Design the output of a micro servo: last gear and shaft. Heights are along its axis from the gear deck, in mm.

A 7-tooth pinion, module 0.3, shift +0.55, drives it at 5.7 centres, with teeth from 3.6 to 5.9. A 5 × 8 × 2 ball bearing sits at 6.9 to 8.9. Below, a bush of 1.3 bore, 1.6 long, takes side load and inward push, thrust face at 0. Between 1.2 and 3.8 another gear, 1.75 bore, runs free on you. A sensor's D-shaped bore, 1.25 across with its flat 0.34 from the axis, grips you below −2.1. Fixed shoulders at radius 4.0 to 4.9, heights 6.0 to 6.9, leave a 240° track centred opposite the pinion and must stop you 110° each way. Arms fit a 21-tooth spline, 4.95 across, ending at 14.1, with an M2 thread in its end.

At stall: 0.22 N m, and 32 N sideways at height 19.3. 5,000 a year.

The 32 N outside the bearing bends the thin lower end most: it puts 42 N on the bush. The pinion's force on the teeth, 47 N along the pitch circle and 17 N toward the axis, brings this to 51 N with the arm centred, square to the line toward the pinion, and to 59 N with the arm turned 70° toward the pinion, where both press the bush the same way. That gives 460 MPa and, at worst, 540 MPa at the foot of the fillet where the spindle leaves the gear. A pressed-in spindle would have its joint just there, so gear, shaft and spindle are one piece, with a 0.15 mm fillet.

The wheel has 31 teeth, 2 mm wide. A stop lug of 4.75 mm radius stands on it, above the tooth gaps, and would block a hob. So the piece is metal injection moulded, teeth, lug, spline and key included. Wheel and spindle are case hardened, and bearing seat, spindle and journal are ground in one holding so that they share an axis.

The spindle is 1.72 mm under the free gear and 1.27 mm in the bush; the step between them takes the inward push. A 5.8 mm collar supports the bearing's inner ring. The flat for the sensor lies 0.35 mm from the axis. The M2 thread is 4 mm deep.

The model, in FreeCAD:

```python
"""Output gear.

z = 0 is the wheel's underside, 3.9 above the gear deck. SERVO_H, NECK_Z and SPLINE_Z count from the servo's underside, 15.3 below the deck.
"""

import FreeCAD as App
import Part
from FreeCAD import Vector
from math import acos, cos, degrees, hypot, pi, radians, sin, tan

FIT = 0.05  # a side, where one piece locates in another
CAP_H = 4.4
CASE_H = 9.9
DECK_T = 1
DECK_Z = CAP_H + CASE_H
COVER_Z = DECK_Z + DECK_T
MODULE = 0.3
PRESSURE, TOPPING, BACKLASH = 20, 0.35, 0.02
PINION = (7, 0.55)
WHEEL = (31, -PINION[1])
FIRST_FACE, SECOND_FACE, THIRD_FACE, LAST_FACE = 0.6, 0.8, 1.2, 2
RUN = 0.03
END_PLAY, LEAD_IN = 0.05, 0.1
WHEEL_GAP, LAST_GAP = 0.4, 0.3  # between overlapping wheels; 0.15 is left with all end play taken up
GEAR_1_Z = 0.2
GEAR_2_Z = GEAR_1_Z + FIRST_FACE + WHEEL_GAP
GEAR_3_Z = GEAR_2_Z + SECOND_FACE + WHEEL_GAP
OUTPUT_Z = GEAR_3_Z + THIRD_FACE + LAST_GAP
SPINDLE_BORE, BUSH_BORE = 1.75, 1.3
SPINDLE_D, JOURNAL_D = SPINDLE_BORE - RUN, BUSH_BORE - RUN  # bent with up to 540 MPa at stall, 180 at the rated load
SPINDLE_R = 0.15
KEY_Z, KEY_L, KEY_FLAT = -1.7, 2.1, 0.35  # the flat on its tip, which turns the potentiometer
BEARING_Z = 6.9
SERVO_H = 29.4
COLLAR_D, SEAT_D = 5.8, 5.005  # the bearing's seat is k5
NECK_D, NECK_Z = 4.3, 25
SPLINE_D, SPLINE_TEETH = 4.95, 21  # 21-tooth micro servo spline, up to the shaft's end
SPLINE_ROOT, SPLINE_CREST, SPLINE_FOOT = 4.4, 2.2, 7  # half the angle of a tooth at its crest and at its foot
SPLINE_Z, SPLINE_CHAMFER = 25.8, 1
ROOT_R = 0.3 * MODULE  # at the foot of its moulded teeth, as the hob leaves it on the other gears
M2, M2_PITCH = 2, 0.4
M2_DEPTH, M2_DRILLED = 4, 5.4
LUG_R, LUG_ARC, LUG_H = 4.75, 20, 0.9  # the end stop
SHAFT_Z = COVER_Z + OUTPUT_Z


def polar(r, angle):
    return Vector(r * cos(radians(angle)), r * sin(radians(angle)), 0)


def tip_d(gear):
    """Outside diameter; the pinions are topped to keep a land."""
    teeth, shift = gear
    return MODULE * (teeth + 2 + 2 * shift - (TOPPING if shift > 0 else 0))


def gap_toward(gear, angle):
    return angle + 180 / gear[0]


def half_tooth(gear, r):
    """Half the angle that an involute tooth takes up at radius r."""
    teeth, shift = gear
    a = radians(PRESSURE)
    b = acos(min(MODULE * teeth / 2 * cos(a) / r, 1))
    return degrees((pi / 2 + 2 * shift * tan(a) - BACKLASH / MODULE) / teeth + tan(a) - a - tan(b) + b)


def toothed_wheel(gear, height):
    """Involute teeth, the first on +x, with rounded roots."""
    teeth, shift = gear
    top, root = tip_d(gear) / 2, MODULE * (teeth / 2 - 1.25 + shift)
    start = max(root, MODULE * teeth / 2 * cos(radians(PRESSURE)))
    flank = [(r, half_tooth(gear, r)) for r in (start, (start + top) / 2, top)]
    foot, crest, pitch = flank[0][1], flank[2][1], 360 / teeth
    tooth = []
    if start > root:
        tooth.append(Part.LineSegment(polar(root, -foot), polar(start, -foot)))
    tooth.append(Part.Arc(*[polar(r, -half) for r, half in flank]))
    tooth.append(Part.Arc(polar(top, -crest), polar(top, 0), polar(top, crest)))
    tooth.append(Part.Arc(*[polar(r, half) for r, half in reversed(flank)]))
    if start > root:
        tooth.append(Part.LineSegment(polar(start, foot), polar(root, foot)))
    tooth.append(Part.LineSegment(polar(root, foot), polar(root, pitch - foot)))
    edges = [curve.toShape().rotated(Vector(0, 0, 0), Vector(0, 0, 1), k * pitch) for k in range(teeth) for curve in tooth]
    wheel = Part.Face(Part.Wire(edges)).extrude(Vector(0, 0, height))
    roots = [e for e in wheel.Edges
             if abs(e.CenterOfMass.z - height / 2) < 0.01 and hypot(e.CenterOfMass.x, e.CenterOfMass.y) < root + 0.01]
    return wheel.makeFillet(ROOT_R, roots)


def turned(points):
    """A body of revolution about z from its half section [(r, z), ...]."""
    outline = Part.makePolygon([Vector(r, 0, z) for r, z in points + points[:1]])
    return Part.Face(outline).revolve(Vector(0, 0, 0), Vector(0, 0, 1), 360)


def tapped_hole(d, pitch, depth, drilled):
    """A blind tapped hole from z = 0 down, with the point of a 140 degree drill."""
    core = (d - pitch) / 2
    return turned([(0, 0), (d / 2, 0), (d / 2, -depth), (core, -depth), (core, -drilled), (0, -drilled - core * tan(radians(20)))])


def sector(r, arc):
    """A slice of a circle, so many degrees wide, toward -y."""
    left, right = polar(r, 270 - arc / 2), polar(r, 270 + arc / 2)
    rim = Part.Arc(left, Vector(0, -r, 0), right).toShape()
    sides = Part.makePolygon([right, Vector(0, 0, 0), left])
    return Part.Face(Part.Wire([rim] + sides.Edges))


def spline_outline(minor, major):
    """Corners of the 21-tooth serration between two diameters."""
    half = lambda d: SPLINE_FOOT + (SPLINE_CREST - SPLINE_FOOT) * (d - SPLINE_ROOT) / (SPLINE_D - SPLINE_ROOT)
    corners = [(minor, -half(minor)), (major, -half(major)), (major, half(major)), (minor, half(minor))]
    return [polar(d / 2, k * 360 / SPLINE_TEETH + a) for k in range(SPLINE_TEETH) for d, a in corners]


def seat_profile():
    """(r, z) of the bearing's seat, from the neck down to the collar."""
    neck = NECK_Z - SHAFT_Z
    return [(SEAT_D / 2 - LEAD_IN, neck), (SEAT_D / 2, neck - 2 * LEAD_IN), (SEAT_D / 2, BEARING_Z - OUTPUT_Z)]


def spindle_profile():
    """(r, z) of the spindle, from the wheel's underside over its thrust shoulder to its tip."""
    shoulder, tip = END_PLAY - OUTPUT_Z, KEY_Z - KEY_L - OUTPUT_Z
    return [(SPINDLE_D / 2, 0), (SPINDLE_D / 2, shoulder), (JOURNAL_D / 2, shoulder), (JOURNAL_D / 2, tip + 3 * LEAD_IN), (JOURNAL_D / 2 - 2 * LEAD_IN, tip)]


def key_relief():
    """What the flat takes off the spindle's tip."""
    return Part.makeBox(SPINDLE_D, SPINDLE_D, 2 * KEY_L, Vector(-SPINDLE_D / 2, KEY_FLAT, KEY_Z - OUTPUT_Z - 2 * KEY_L))


top, spline, neck, seat = SERVO_H - SHAFT_Z, SPLINE_Z - SHAFT_Z, NECK_Z - SHAFT_Z, BEARING_Z - OUTPUT_Z
gear = turned([(0, top), (SPLINE_D / 2 - SPLINE_CHAMFER, top), (SPLINE_D / 2, top - SPLINE_CHAMFER), (SPLINE_D / 2, spline), (NECK_D / 2, spline),
               (NECK_D / 2, neck), *seat_profile(), (COLLAR_D / 2, seat), (COLLAR_D / 2, 0), *spindle_profile(), (0, spindle_profile()[-1][1])])
spindle_root = [e for e in gear.Edges
                if isinstance(e.Curve, Part.Circle) and abs(e.CenterOfMass.z) < FIT and e.Curve.Radius < SPINDLE_D / 2 + FIT]
gear = gear.makeFillet(SPINDLE_R, spindle_root)
gear = gear.cut(key_relief())

wheel = toothed_wheel(WHEEL, LAST_FACE).rotated(Vector(0, 0, 0), Vector(0, 0, 1), gap_toward(WHEEL, 90))
lug = sector(LUG_R, LUG_ARC).extrude(Vector(0, 0, LUG_H)).translated(Vector(0, 0, LAST_FACE))
gear = gear.fuse(wheel).removeSplitter().fuse(lug).removeSplitter()

corners = spline_outline(SPLINE_ROOT, SPLINE_D + FIT)
serration = Part.Face(Part.makePolygon(corners + corners[:1])).extrude(Vector(0, 0, top - spline))
serration.translate(Vector(0, 0, spline))
gear = gear.cut(Part.makeCylinder(SPLINE_D, top - spline, Vector(0, 0, spline)).cut(serration))
gear = gear.cut(tapped_hole(M2, M2_PITCH, M2_DEPTH, M2_DRILLED).translated(Vector(0, 0, top)))

result = gear.removeSplitter()
Part.show(result)
```
